A frame rail of a student robot, 90 mm deep fore and aft, holds wheel arms and shocks on removable pins. Measured from the rail's mid-plane, each pin has two 8.00 mm seats, from 24.7 to 35.5 mm on either side; beyond them lie open slots, 8.2 mm wide at the mouth and 17 mm inside, with lips 1.8 mm thick that end at the rail's faces, 45 mm out. Between the seats turns either an arm, on two 8.05 mm bushes centred at ±19.75 mm, or a shock's sleeve of the same bore. An arm can twist its pin by 30 N m. Hands and tools reach only the front and rear faces, and the pin must stay put both ways without pressing on its seats. A year's robots take 400.

The pin has to pass an 8.2 mm slot, so it can't have a head. I turn a shoulder stud from C45 and grind it to 7.98 mm, which slides through both seats with 0.02 mm of play.

The twist gives 30 / 0.060 = 500 N at each seat. Acting 10.4 mm from the bush, that bends the pin by 5.2 N m, or 104 MPa, which C45 bears easily.

The body is 75 mm long. It fills nearly all of the front seat and ends in the rear slot, where its shoulder, 39.8 mm from the mid-plane, stops against a T-nut that is 3.4 mm thick under the lips. The M6 stud goes on through the nut and out of the rail by 8.8 mm, enough for a flange nut. Tightened at 6 N m, that clamps the lips with about 5 kN, so nothing thrusts on the seats.

A 1 x 2 mm slot in the stud's end takes a screwdriver. A relief behind the thread lets the shoulder seat fully, and a 1 mm chamfer on its tip starts the thread. The pin goes in from the front, stud first, so the shoulder's 0.3 mm chamfer leads the body into the seats.

CAD program (CadQuery, mm):

```python
"""Rail pin. The origin is in the shoulder; the stud points to +Z, and is slotted for a screwdriver."""

import cadquery as cq

PIN_D = 8
RAIL_PIN_L, RAIL_PIN_PLAY, PIN_EDGE, SHOULDER_EDGE = 75, 0.02, 1, 0.3
STUD_D, STUD_L, STUD_RELIEF_D, STUD_RELIEF_L, STUD_SLOT = 6, 14, 4.5, 1.5, (1, 2)


def half_section(*points):
    """The half section of a round piece, from (diameter, z) points, to be revolved about Z."""
    return cq.Workplane("XZ").polyline([(d / 2, z) for d, z in points]).close()


d, (wide, deep) = PIN_D - RAIL_PIN_PLAY, STUD_SLOT
pin = half_section((0, -RAIL_PIN_L), (d - 2 * PIN_EDGE, -RAIL_PIN_L), (d, PIN_EDGE - RAIL_PIN_L), (d, -SHOULDER_EDGE),
                   (d - 2 * SHOULDER_EDGE, 0), (STUD_RELIEF_D, 0), (STUD_RELIEF_D, STUD_RELIEF_L), (STUD_D, STUD_RELIEF_L),
                   (STUD_D, STUD_L - PIN_EDGE), (STUD_D - 2 * PIN_EDGE, STUD_L), (0, STUD_L)).revolve(360, (0, 0), (0, 1))
slot = cq.Workplane("XY", origin=(0, 0, STUD_L)).rect(PIN_D, wide).extrude(-deep)

result = pin.cut(slot)
```
